When a robot's battery drawer is pushed shut, its front panel has to find its place on the hull by itself. Four of these parts, fixed to the back of the panel, enter holes in the hull's front edges. The panel is 4 mm thick, with a 3.4 mm hole at each place. Behind it lies a foam seal, 1 mm thick when shut, with a 5.2 mm hole. Then comes the hull, with a hole 5.2 mm in diameter and 8 mm deep. The drawer weighs about 6 kg, and one part may have to carry all of it for a moment. Rain and dirt get at them whenever the drawer is open. Yearly need: 240.

At 5 mm in diameter the pin has 0.1 mm of room all round in the hull's hole. It is 8 mm long: 1 mm passes the foam and 7 mm enter the hull, which leaves 1 mm free at the bottom. A 0.5 mm chamfer at the tip leads it in.

An M3 thread runs right through, so a screw from the front of the panel holds it. The panel's 3.4 mm hole lets the pin shift a little and settle in the hull's hole before the screw is tightened.

The ring of metal round the thread measures 12.6 mm2, so 60 N gives 4.8 MPa in shear. Bending counts for more: as the pin enters, the 60 N may bear on its tip, 8 mm from the panel. That makes 480 N mm on a section modulus of 10.7 mm3, or 45 MPa, and stainless 303 yields at about 200 MPa. Strength therefore decides nothing. Stainless 303 is chosen because it doesn't rust and turns well from bar.

CAD program (build123d, mm):

```python
"""Locating pin."""

from build123d import *

LEAD = 0.5  # lead-in chamfer


def outline(plane, *corners):
    """A polygon on the plane; a third number rounds its corner."""
    turning = sum(a[0] * b[1] - a[1] * b[0] for a, b in zip(corners, corners[1:] + corners[:1]))
    with BuildSketch(plane) as shape:
        Polygon(*[corner[:2] for corner in corners[:: 1 if turning > 0 else -1]], align=None)
        for corner in corners:
            if len(corner) > 2:
                fillet(shape.vertices().sort_by_distance(corner[:2])[0], corner[2])
    return shape.sketch


def section(*corners):
    """Half the section of a round piece, as (radius, z); a third number chamfers its corner."""
    points = []
    for k, corner in enumerate(corners):
        here = Vector(corner[:2])
        ends = (corners[k - 1], corners[(k + 1) % len(corners)])
        points += [here + (Vector(end[:2]) - here).normalized() * corner[2] for end in ends] if len(corner) > 2 else [here]
    return outline(Plane.XZ, *[(point.X, point.Y) for point in points])


with BuildPart() as pin:
    revolve(section((1.5, 0), (2.5, 0), (2.5, 8, LEAD), (1.5, 8)))

result = pin.part
```
